Each phase of a 400 V supply enters a cabinet on a bar that leads from the site's cable lug to the main breaker. The phases lie side by side, 70 mm apart.

Positions run upward from the lowest bolt.

- Site lug: two M10 bolts, at 0 and 30 mm.
- Current transformer: at 110 mm, with a closed window 31 x 11 mm that the bar passes through.
- Insulating post: M10 thread at 200 mm.
- Breaker: M10 thread at 347.5 mm, in a recess 44 mm wide that ends 20 mm above the thread.
- Post and breaker seats are level with each other.
- Current: 557 A continuous, at no more than 3.5 A/mm² anywhere.
- The joints must stay good for years in filtered outside air.
- 600 bars a year.

The seats are level, so a straight bar will do, and the transformer's window limits its section to 31 x 11 mm. I choose stock copper flat bar, 30 x 10 mm, which slips through with 0.5 mm a side.

Its 300 mm² carries 557 A at 1.9 A/mm². The tightest place is a bolt hole: with 11 mm drilled away, 190 mm² remain and the density is 2.9 A/mm², still under the limit. Aluminium of this size would have to carry the same density with more heat, and the window allows no thicker bar.

The bar is sawn to 377.5 mm, 15 mm beyond its first and last holes, so it ends 5 mm before the breaker's recess does. Four holes are drilled in a jig, with 1 mm of play for M10. Tin over the whole bar keeps the bolted faces from oxidising. Between neighbouring bars 40 mm of air remains.

The model, in OpenSCAD:

```openscad
// Grid bar. It lies with its seat side on z = 0; y runs upward from the cabinet's underside, so the lowest bolt is at y = 480.

$fn = 96;

breaker_pads = 245;
grid_breaker = [0, 950];
grid_bar_z = [480, 510, 680, grid_breaker[1] - breaker_pads / 2]; // two holes for the site's lugs (bar end 30), post, breaker
bus_w = 30;
bus_t = 10;
clear_m10 = 11;

w = bus_w;
t = bus_t;
holes = grid_bar_z;
d = clear_m10;
over = bus_w / 2;
eps = 0.1;

module bar() {
    difference() {
        translate([-w / 2, min(holes) - over, 0])
            cube([w, max(holes) - min(holes) + 2 * over, t]);

        for (y = holes)
            translate([0, y, -eps])
                cylinder(d = d, h = t + 2 * eps);
    }
}

bar();
```
